Ten wooden beads, each 12.8 mm long with a 3.4 mm bore, must slide freely by fingertip along a straight, level guide in a children's abacus. The guide spans 262 mm between two beech blocks and ends in a blind hole in each, in line with it, 2.6 mm across and 11 mm deep with a 0.3 mm lead-in; it must neither spin nor rattle there, nor touch bottom, since a press stop sets the span. If a child pulls across its middle with 90 N, no bead may come free and the guide should spring back straight. Hands are often damp, and the yearly need is 10,000.

The hole and the bore leave a narrow choice of diameter. Stock 2.8 mm wire is 0.2 mm oversize in the hole, so it grips when pressed in, and has 0.6 mm of play in the beads.

Bending alone under 90 N gives 90 x 262 / 8 = 2,950 Nmm, or 1,370 MPa. Soft steel would stay bent, so I take hard-drawn spring steel, EN 10270-1 SM. It also pulls taut between its seats, which should bring the stress down to about 1,000 MPa; a test must confirm that it springs back.

The length is 283.6 mm: 10.8 mm in each block, with 0.2 mm left to the bottom. The wire is straightened from the coil and cut, and a 0.5 mm chamfer narrows each tip to 1.8 mm, so that it finds its hole and the beads thread on easily. Against damp hands I order the coil ready zinc-coated from the wire mill. Electroplating the cut wires could make steel this hard brittle with hydrogen, and a snapped wire would free the beads. The cut tips stay bare, but sit inside the blocks.

CAD program (FreeCAD, mm):

```python
"""Wire."""

import FreeCAD as App
import Part
from FreeCAD import Vector

LENGTH = 290
BLOCK_T = 14
HOLE_DEPTH = 11  # blind holes with flat bottoms
WIRE_D = 2.8
WIRE_ROOM = 0.2  # under each wire end, so that the press's stop sets the span
WIRE_CHAMFER = 0.5
SPAN = LENGTH - 2 * BLOCK_T
WIRE_L = SPAN + 2 * (HOLE_DEPTH - WIRE_ROOM)

half = Part.makeCylinder(WIRE_D / 2, WIRE_L / 2)
end_edges = [e for e in half.Edges if e.BoundBox.ZMin > WIRE_L / 4]
half = half.makeChamfer(WIRE_CHAMFER, end_edges)

result = half.fuse(half.mirror(Vector(0, 0, 0), Vector(0, 0, 1)))
Part.show(result)
```
